- Metal cheek at the lever end of a folding corkscrew's handle, spot welded to the outer face of a stainless 430 liner.
- Datum: lever pivot on that face; x to the butt, y to the back, z outward.
- Liner outline: nose at x = −5; belly/back −5.5/6.2 at x = 0 and −5.5/11.5 at x = 19, where a hollow under the emblem takes the back down to 9.1.
- Butts against a wooden grip along a line through (34.0, 0) and (27.5, 14). The grip is about 3.25 mm high at its crest there.
- The lever's cheek turns on a 2.5 mm rivet at (0, 0), with its inner face at z = 3.3, and is squeezed on for friction.
- A 2 mm pin at (25, 0), peened into this piece, brings 345 N, shared with the liner.
- An emblem reaching z = 0.8 dips into the back, down to a line from (11.1, 7.6) to (19.7, 9.5).
- Handled wet; 400 a year.

Stainless 430 welds to the liner without trouble and takes a polish. The piece is milled from flat bar, so its underside stays flat for the spot welds, and the crown is cut with a ball mill.

The crown is cut off level at 3.25 mm round the rivet. This gives the lever's cheek a flat seat with 0.05 mm of play, which the rivet takes up when it is set. Away from the seat the surface falls toward the edges, and at the joint it follows the same crown as the wood, so the hand feels no step.

The pin's hole is 2 mm and opens to 2.5 mm in its outer 0.9 mm. The peened end fills that and cannot pull through.

The hollow for the emblem runs through the full thickness, so a plain end mill cuts it, with 1.1 mm corners. Two V grooves, 0.3 mm deep, run beside the joint as decoration.

CAD program (FreeCAD, mm):

```python
"""Left bolster."""

import FreeCAD as App
import Part
from FreeCAD import Vector
from math import cos, pi, radians, tan

BOLSTER_T = 3.25
STATIONS = [
    (0, -5.5, 6.2, 3.5), (8, -6, 9.1, 3.3), (19, -5.5, 11.5, 3.2), (28, -3.4, 13.3, 3.15),  # belly under the lever
    (37, -0.3, 14.9, 3.6), (45, -0.1, 16, 4.25), (55, -0.6, 17.4, 5), (64, -1.9, 18.5, 5.5),
    (74, -4.6, 19, 5.9), (84, -7.5, 18.5, 6), (94, -10.5, 16.7, 5.9), (101, -11.2, 14.1, 5.5),
    (107, -8.5, 9.4, 4.4), (110, -4.6, 4.6, 3.2)]
NOSE, BUTT = -5, 111.3
LAND, OVERHANG = 1.5, 0.3  # the crown springs from this height, so far outside the outline
NOTCH = [(6.5, 11), (10, 7), (20.2, 9.4), (20.2, 14)]  # hollow under the emblem
CORNER_R = 1.1
SLANT = 25  # of the bolster's end and its grooves
JOINT = 30.8  # from the rivet to the bolster's end
BANDS, BAND_DEPTH = (3, 4.6), 0.3  # grooves, ahead of the joint
RIVET_D = 2.5
WORM_PIVOT, WORM_PIN_D = (25, 0), 2
FLARE, FLARE_DEPTH, DRILL_POINT = 0.5, 0.9, 118  # peened ends
V_ANGLE = 60


def closed_polygon(points):
    return Part.Wire(Part.makePolygon([*points, points[0]]).Edges)


def handle_outline():
    back, belly = [(x, y) for x, _, y, _ in STATIONS], [(x, y) for x, y, _, _ in STATIONS]
    points = [*belly, (BUTT, 0), *back[::-1], (NOSE, 0)]
    curve = Part.BSplineCurve()
    curve.interpolate([Vector(x, y, 0) for x, y in points], PeriodicFlag=True)
    return Part.Wire([curve.toShape()])


def make_crown():
    """The swell that bolster and wooden grip share, standing on the liner."""
    rows = [(NOSE - 1, *STATIONS[0][1:]), *STATIONS, (BUTT + OVERHANG, -1.2, 1.2, LAND + 0.6)]
    sections = []
    for x, belly, back, height in rows:
        half = (back - belly) / 2 + OVERHANG
        middle = (back + belly) / 2
        right, left = Vector(x, middle + half, LAND), Vector(x, middle - half, LAND)
        arch = Part.Ellipse(right, Vector(x, middle, height), Vector(x, middle, LAND)).toShape(0, pi)
        down = Vector(0, 0, -5)
        base = Part.makePolygon([left, left + down, right + down, right])
        sections.append(Part.Wire([arch, *base.Edges]))
    return Part.makeLoft(sections, True, False, False, 8)


outline = handle_outline()
crown = make_crown()


def on_crown(x, y):
    """The point of the crown over a point of the liner."""
    line = Part.makeLine(Vector(x, y, 0), Vector(x, y, 10))
    top = max((v.Z for v in line.common(crown).Vertexes), default=LAND)
    return Vector(x, y, top)


def v_groove(points, depth):
    """The track of a pointed cutter whose tip runs so deep under the points."""
    up = Vector(0, 0, 1)
    across = (points[-1] - points[0]).cross(up)
    across.normalize()
    across = across * (2 * tan(radians(V_ANGLE / 2)))
    tips = [point - up * depth for point in points]
    sections = [closed_polygon([tip, tip + up * 2 + across, tip + up * 2 - across]) for tip in tips]
    return Part.makeLoft(sections, True, False, False, 8)


def band_line(ahead, count=16):
    """Points on the crown along a line, as far as it crosses the handle."""
    x = JOINT - ahead
    line = Part.makeLine(Vector(x, -30, 0), Vector(x, 30, 0))
    line = line.rotated(Vector(0, 0, 0), Vector(0, 0, 1), SLANT)
    handle = Part.Face(outline).makeOffset2D(OVERHANG / 2)
    start, end = [v.Point for v in line.common(handle).Edges[0].Vertexes]
    feet = [start + (end - start) * (0.5 - cos(pi * i / count) / 2) for i in range(count + 1)]
    return [on_crown(foot.x, foot.y) for foot in feet]


def pin_hole(d, place):
    """The hole of a pin, flared under the crown."""
    top = on_crown(*place).z
    r, flare = d / 2, (d + FLARE) / 2
    shoulder = top - FLARE_DEPTH
    neck = shoulder - FLARE / 2 / tan(radians(DRILL_POINT / 2))
    shank = Part.makeCylinder(r, neck, Vector(*place, 0))
    cone = Part.makeCone(r, flare, shoulder - neck, Vector(*place, neck))
    head = Part.makeCylinder(flare, FLARE_DEPTH + 2, Vector(*place, shoulder))
    return shank.multiFuse([cone, head])


def bolster_blank():
    up = Vector(0, 0, BOLSTER_T)
    notch = Part.Face(closed_polygon([Vector(x, y, 0) for x, y in NOTCH])).extrude(up)
    corners = [e for e in notch.Edges if abs(e.Vertexes[0].Z - e.Vertexes[-1].Z) > 1]
    notch = notch.makeFillet(CORNER_R, corners)
    ahead_of_joint = Part.makePlane(80, 80, Vector(JOINT - 80, -40, 0))
    ahead_of_joint = ahead_of_joint.rotated(Vector(0, 0, 0), Vector(0, 0, 1), SLANT)
    profile = Part.Face(outline).common(ahead_of_joint).Faces[0]
    return profile.extrude(up).cut(notch).common(crown)


def make_left_bolster():
    bolster = bolster_blank()
    for ahead in BANDS:
        bolster = bolster.cut(v_groove(band_line(ahead), BAND_DEPTH))
    return (
        bolster
        .cut(pin_hole(WORM_PIN_D, WORM_PIVOT))
        .cut(Part.makeCylinder(RIVET_D / 2, 2 * BOLSTER_T))
    )


result = make_left_bolster()
Part.show(result)
```
